A robot keeps its gripper level through a linkage. This link runs beside the lower arm and joins a fixed post to a plate at the elbow.

Datum: first pivot; z 0 in the link's middle plane.
- Pivots 1,200 mm apart, parallel.
- Each pivot has two tapered roller bearings, 40 × 68 × 19 mm, on a pin that enters from the +z side. There a lip seal of 62 mm outside runs on the 50 mm pin. A screwed cap, 100 mm across, with four M6 on an 84 mm circle, closes the −z side.
- Post and plate begin at z +29, but for the plate's hub at the elbow, which crosses the link's plane.
- Load: 12 kN, pull or push, with every cycle.
- With the link level, a fixed hub lies 54 mm below the line of the pivots, 424 mm from the first.
- The link swings from level up to 135°. There the plate's hub lies 55 mm from that line, on the same side of the link, 473 mm from the second pivot.
- In a crash the arm squeezes a buffer, and the link goes nearly 11° past either end of its swing.
- It hangs from the robot's elbow, so mass counts.
- 300 a year.

The link is bowed to clear two hubs, so its load also bends it, and that decides the section. An I-section 90 mm deep and 44 wide, with 11 mm flanges and a 12 mm web, buckles sideways at over 70 kN, against 12 kN of load. With a bow of 90 mm, the load stresses the middle to about 33 MPa and the inside of the bends to about 39, two thirds of the fatigue strength of heat-treated A356. So aluminium does, at little more than a third of iron's weight.

Sand casting gives the I-shape and both eyes in one piece. Three cross ribs tie the flanges together. A straight link, even one only 72 mm deep, would pass both hubs with 18 mm to spare in normal work, but not in a crash: it would strike a hub 2.4° past level or 2.3° past 135°, and at 11° it would overlap the plate's hub by 74 mm. So the middle is bowed 90 mm away from the hubs, and its near edge lies 45 mm beyond the line of the pivots. At 11° the plate's hub reaches 38 mm past that line and the fixed hub 31 mm, which leaves gaps of 7 and 14 mm.

Each eye is 104 mm across and 52 wide. That leaves 18 mm round the bearings, enough for the cap's threads, and a gap of 3 mm to the post. Both cups sit in one bore, cut from the cap's side, with a shoulder beneath them and the seal's bore beyond.

CAD program (build123d, mm):

```python
"""Rear rod. The first pivot is at x = y = 0; the link's middle plane, the brief's z 0, lies at z = 240 here."""

from collections import namedtuple
from functools import cache
from math import acos, cos, hypot, radians, sin, tan
from build123d import *

LOWER_ARM = 1200
ROD_Z = 240
DRAFT, STOCK, LEAD_IN = 1.5, 3, 0.5
EDGE_BREAK = 1
SEAT_PRESS = 0.04
EYE_R, LINK_EYE_R, EYE_W, WEB = 52, 62, 52, 12
Bearing = namedtuple("Bearing", "name bore outside width grams cup shoulder", defaults=(0, 0))
EYE_BEARING = Bearing("32008", 40, 68, 19, 280, 14.5, 65)  # ISO 355
EYE_SEAL = (50, 62, 7)
EYE_SEAT = 42
EYE_PCD = 84
PITCH = {3: 0.5, 4: 0.7, 5: 0.8, 6: 1, 8: 1.25, 10: 1.5, 12: 1.75, 16: 2, 20: 2.5}


def polar(r, angle, centre=(0, 0)):
    return centre[0] + r * cos(radians(angle)), centre[1] + r * sin(radians(angle))


def ring_of(pcd, count, start=0):
    return [polar(pcd / 2, start + 360 * k / count) for k in range(count)]


def outline(corners):
    """A face through corners (x, y, radius)."""
    edges, ends = [], []
    for before, here, after in zip([corners[-1], *corners], corners, [*corners[1:], corners[0]]):
        p, r = Vector(here[:2]), here[2] if len(here) > 2 else 0
        a, b = (Vector(before[:2]) - p).normalized(), (Vector(after[:2]) - p).normalized()
        half = acos(a.dot(b)) / 2
        ends.append((p + a * (r / tan(half)), p + b * (r / tan(half))))
        if r:
            edges.append(Edge.make_three_point_arc(ends[-1][0], p + (a + b).normalized() * (r / sin(half) - r), ends[-1][1]))
    edges += [Edge.make_line(a[1], b[0]) for a, b in zip(ends, [*ends[1:], ends[0]])]
    face = Face(Wire(edges))
    return face if face.normal_at().Z > 0 else -face


def rect(x0, y0, x1, y1, r=0):
    return outline([(x0, y0, r), (x1, y0, r), (x1, y1, r), (x0, y1, r)])


def turned(profile, at=Plane.XY):
    """A solid of revolution about the plane's Z, through corners (r, z, radius)."""
    return at * Solid.revolve(Plane.XZ * outline(profile), 360, Axis.Z)


def prism(face, z0, z1):
    return Solid.extrude(Pos(0, 0, z0) * face, (0, 0, z1 - z0))


def drafted(face, z0, z1, edge=0):
    """The face at z0, drawn to z1 with draft; the edge there is rounded."""
    solid = prism(face, z0, z1)
    solid = solid.draft(solid.faces().sort_by(Axis.Z)[1:-1], Plane((0, 0, z0), z_dir=(0, 0, z1 - z0)), DRAFT)
    return solid.fillet(edge, solid.faces().sort_by(Axis.Z)[-(z1 > z0)].edges()) if edge else solid


def slab(face, z0, parting, z1, edge=0):
    return drafted(face, parting, z1, edge).fuse(drafted(face, parting, z0, edge))


def boss(at, r, z0, parting, z1, edge=4):
    """A round boss, widest at the parting."""
    lean = tan(radians(DRAFT))
    return turned([(0, z0), (r - (parting - z0) * lean, z0, edge), (r, parting), (r - (z1 - parting) * lean, z1, edge), (0, z1)], Plane((*at, 0)))


def blend(part, shapes, r):
    """Adds shapes to the casting that is being built, with a radius wherever they meet it."""
    add(shapes)
    fillet(part.edges(Select.NEW), r)


def cast_hole(at, d, z0, parting, z1):
    """A hole that the sand forms from both sides; d at its wider mouth."""
    lean = tan(radians(2))
    r = d / 2 - max(parting - z0, z1 - parting) * lean
    return turned([(0, z0 - 1), (r + (parting - z0) * lean, z0 - 1), (r, parting), (r + (z1 - parting) * lean, z1 + 1), (0, z1 + 1)], Plane((*at, 0)))


def recesses(faces, parting, half):
    """The pockets on both sides of a ribbed link, down to its web."""
    return [drafted(face, parting + side * (half + 1), parting + side * WEB / 2, 4) for face in faces for side in (1, -1)]


Seat = namedtuple("Seat", "name at face bores cored holes lead edge", defaults=(0, (), 0, (), 0, 0))
Holes = namedtuple("Holes", "kind size depth points sunk head countersink", defaults=(0, None, 0))


def near(at, z):
    return Plane((*at, z))


def far(at, z):
    return Plane((*at, z), x_dir=(1, 0, 0), z_dir=(0, 0, -1))


def pilot_depth(holes):
    return holes.depth + 3 * PITCH[holes.size]


def hole_shapes(at, holes):
    r, depth = holes.size / 2, holes.depth
    if holes.kind == "tap":
        core, floor = r - PITCH[holes.size] / 2, pilot_depth(holes)
        profile = [(r, 0.5), (r, -depth), (core, -depth), (core, -floor), (0, -floor - core * tan(radians(20)))]
    elif holes.head:
        profile = [(holes.head[0] / 2, 0.5), (holes.head[0] / 2, -holes.head[1]), (r, -holes.head[1]), (r, -depth), (0, -depth)]
    elif holes.countersink:
        profile = [(holes.countersink / 2 + 0.5, 0.5), (r, r - holes.countersink / 2), (r, -depth), (0, -depth)]
    else:
        profile = [(r, 0.5), (r, -depth), (0, -depth)]
    shape = turned([(0, 0.5), *profile])
    return [at.location * Pos(x, y, -holes.sunk) * shape for x, y in holes.points]


def seat_shapes(seat):
    """What the machines take away at a seat."""
    shapes, profile, level = [], [], -LEAD_IN
    if isinstance(seat.face, tuple):
        shapes.append(seat.at * prism(rect(-seat.face[0] / 2, -seat.face[1] / 2, seat.face[0] / 2, seat.face[1] / 2, 10), 0, STOCK + 2))
    elif seat.face:
        profile = [(seat.face / 2, STOCK + 2), (seat.face / 2, 0)]
    if seat.bores:
        mouth = seat.bores[0][0] / 2 + LEAD_IN
        profile += [(mouth, 0)] if profile else [(mouth, STOCK + 2), (mouth, 0)]
        for k, (d, depth) in enumerate(seat.bores):
            profile += [(d / 2 + 2 * LEAD_IN, level), (d / 2, level - 2 * LEAD_IN)] if 0 < k == seat.lead else [(d / 2, level)]
            profile.append((d / 2, -depth))
            level = -depth
    if profile:
        shapes.append(turned([(0, STOCK + 2), *profile, (0, profile[-1][1])], seat.at))
    if seat.edge:
        r, reach = seat.edge / 2, 2 * EDGE_BREAK
        shapes.append(turned([(r - reach, EDGE_BREAK), (r + EDGE_BREAK, -reach), (r + EDGE_BREAK, EDGE_BREAK)], seat.at))
    return shapes, [shape for holes in seat.holes for shape in hole_shapes(seat.at, holes)]


def machine(seats):
    """Cuts the seats from the piece that is being built: faces and bores, then holes."""
    for seat in seats:
        for shapes in seat_shapes(seat):
            if shapes:
                add(shapes, mode=Mode.SUBTRACT)


def rim_broken(seat, r, parting):
    """The seat with a chamfer round its boss, whose radius is r at the parting."""
    return seat._replace(edge=round(2 * (r - abs(seat.at.origin.Z - parting) * tan(radians(DRAFT)))))


def mouth(seat):
    """The cast lead-in at the far end of a through bore; the tool stops in it."""
    d, depth = seat.bores[-1]
    return turned([(0, 5 - depth), (d / 2 - 4, 5 - depth), (d / 2 + 3, -2 - depth), (0, -2 - depth)], seat.at)


def stand_out(bearing):
    """How far the cone stands out of its cup."""
    return bearing.width - bearing.cup


def cup_bores(bearing, depth):
    """The cups' seat, and room under it for the inner cone."""
    return [(bearing.outside - SEAT_PRESS, depth - stand_out(bearing)), (bearing.shoulder, depth + 0.5)]


def eye_seat(name, at):
    return Seat(name, at, 2 * LINK_EYE_R + 6, [*cup_bores(EYE_BEARING, EYE_SEAT), (EYE_SEAL[1], EYE_W - 1)], 52, [Holes("tap", 6, 14, ring_of(EYE_PCD, 4, 45))])


def tooling(at, depth, points, fitted=False):
    """Holes through which a casting is screwed to the machine's table; fitted screws locate it alike in every set-up."""
    return Seat("tooling holes", at, holes=[Holes("ream", 8, depth, points) if fitted else Holes("drill", 6.6 if depth < 90 else 9, depth, points)])


Link = namedtuple("Link", "length z depth flange bow bend ribs eye_r caps")  # bow: how far the middle stands off the pivots' line; caps: the side of each eye's cap
REAR_ROD = Link(LOWER_ARM, ROD_Z, 90, 11, 90, 170, (360, 615, 860), EYE_R, (-1, -1))  # its bow clears both hubs, even in a crash


def link_band(link, half, x0, x1, r):
    """The part of a link's bowed band, half wide on each side, that lies between x0 and x1; its ends are square to it."""
    def edge(side):
        if not link.bow:
            return [(x0, side * half, r), (x1, side * half, r)]
        slope = link.bow / link.bend
        shift, skew = side * half * (hypot(1, slope) - 1) / slope, side * half * slope / hypot(1, slope)
        knees = (link.bend - shift, link.length - link.bend + shift)
        first, last = x0 - skew * (x0 < link.bend), x1 + skew * (x1 > link.length - link.bend)
        height = lambda x: link.bow + side * half - slope * max(knees[0] - x, x - knees[1], 0)
        return [(first, height(first), r), *((x, height(x), 140 + side * half) for x in knees if first < x < last), (last, height(last), r)]
    return outline(edge(-1) + edge(1)[::-1])


@cache
def link_casting(link):
    half, ends = EYE_W / 2 - 4, (0, link.length)
    stations = [link.eye_r + 12, *link.ribs, link.length - link.eye_r - 12]
    with BuildPart() as bar:
        add(slab(link_band(link, link.depth / 2, 8, link.length - 8, 8), link.z - half, link.z, link.z + half, 4))
        add(recesses([link_band(link, link.depth / 2 - link.flange, a + 7, b - 7, 9) for a, b in zip(stations, stations[1:])], link.z, half), mode=Mode.SUBTRACT)
        for x, cap in zip(ends, link.caps):
            levels = link.z - EYE_W / 2 - STOCK * (cap < 0), link.z, link.z + EYE_W / 2 + STOCK * (cap > 0)
            blend(bar, boss((x, 0), link.eye_r, *levels, 2.5), 3)
            add(cast_hole((x, 0), 56, *levels), mode=Mode.SUBTRACT)
        add([mouth(seat) for seat in link_seats(link)], mode=Mode.SUBTRACT)
    return bar.part


def link_seats(link):
    return [rim_broken(eye_seat("eye", (near if cap > 0 else far)((x, 0), link.z + cap * EYE_W / 2)), link.eye_r, link.z) for x, cap in zip((0, link.length), link.caps)]


def link_tooling(link):
    return tooling(near((0, link.bow), link.z + WEB / 2), WEB + 1, [(190, 0), (link.length - 190, 0)])


link = REAR_ROD

with BuildPart() as bar:
    add(link_casting(link))
    machine([*link_seats(link), link_tooling(link)])

result = bar.part
```
